Each arm of a spraying drone is a 30 mm tube held midway between two flat plates by split blocks, 44 mm apart along the tube; design the upper half of such a block, 4,800 a year. From the tube's axis, the top plate's underside is 22 mm up and the lower half's flat top 0.3 mm down; in one line across the tube, the 2 mm plate has 4.5 mm holes 11 mm to each side for M4 x 8 screws, and 6 mm holes at 18.5 mm that let the heads of long M3 screws through, which pull into threads in the lower half. Lift at the arm's end presses the tube up into this half with 1,640 N, in pesticide mist.

The load tries to part this half from the lower one, so the two M3 screws that pinch the tube also hold it down, with up to 820 N each. It is milled from 6061, which resists corrosion well. A length of 16 mm along the tube gives 1,640 / (30 x 16) = 3.4 MPa on the tube, low enough for a thin wall.

The flat face stops 0.3 mm above the axis. With the lower half that leaves a 0.6 mm slit, so the M3 screws grip the tube before the halves can meet. At 44 mm wide, the flanks leave 1.8 mm of metal on each side of the 3.4 mm pinch holes.

The M4 threads are 7.2 mm deep, more than the 6 mm that the screws reach. Their drill points stop about 1.5 mm short of the bore, so the tube's seat stays whole. The profile's corners have 0.5 mm chamfers.

CAD program (build123d, mm):

```python
"""Upper clamp."""

from build123d import *

M3_CLEAR = 3.4
M4_CORE = 3.3
EDGE = 0.5  # lead-in chamfer
HUB_GAP = 44
CLAMP_W, CLAMP_T, CLAMP_SLIT = 44, 16, 0.6
PINCH_Y = 18.5
CLAMP_SCREW_Y = 11
CLAMP_TAP = 7.2
TUBE_D = 30


def half_section(outside, inside=()):
    """The section of a round piece about Z, from (diameter, z) steps that run upward."""
    bore = list(inside) or [(0, outside[0][1]), (0, outside[-1][1])]
    with BuildSketch(Plane.XZ) as section:
        Polygon(*[(d / 2, z) for d, z in [*outside, *bore[::-1]]], align=None)
    return section.sketch


def drilled(at, along, d, depth, core=None, thread=0):
    """The room of a hole with its drill point; a tapped hole is d wide for the length of its thread, then core wide."""
    tip = core or d
    steps = [(d, -1), (d, thread), (core, thread)] if core else [(d, -1)]
    with BuildPart() as hole:
        revolve(half_section([*steps, (tip, depth), (0.001, depth + 0.3 * tip)]), Axis.Z)
    return hole.part.moved(Location(Plane(at, z_dir=along)))


def clamp_outline():
    """Half an arm clamp, about the tube's axis."""
    with BuildSketch() as outline:
        with Locations((0, CLAMP_SLIT / 2)):
            Rectangle(CLAMP_W, (HUB_GAP - CLAMP_SLIT) / 2, align=(Align.CENTER, Align.MIN))
        Circle(TUBE_D / 2, mode=Mode.SUBTRACT)
        chamfer(outline.vertices(), EDGE)
    return outline.sketch


def clamp_half():
    """Its back is tapped for the plate's screws."""
    with BuildPart() as clamp:
        extrude(clamp_outline(), CLAMP_T / 2, both=True)
        for x in (-CLAMP_SCREW_Y, CLAMP_SCREW_Y):
            add(drilled((x, HUB_GAP / 2, 0), (0, -1, 0), 4, CLAMP_TAP + 1.2, M4_CORE, CLAMP_TAP), mode=Mode.SUBTRACT)
    return clamp.part


with BuildPart() as clamp:
    add(clamp_half())
    with Locations(Plane.XZ.offset(-HUB_GAP / 2).reverse()):
        with Locations((-PINCH_Y, 0), (PINCH_Y, 0)):
            Hole(M3_CLEAR / 2)

result = clamp.part
```
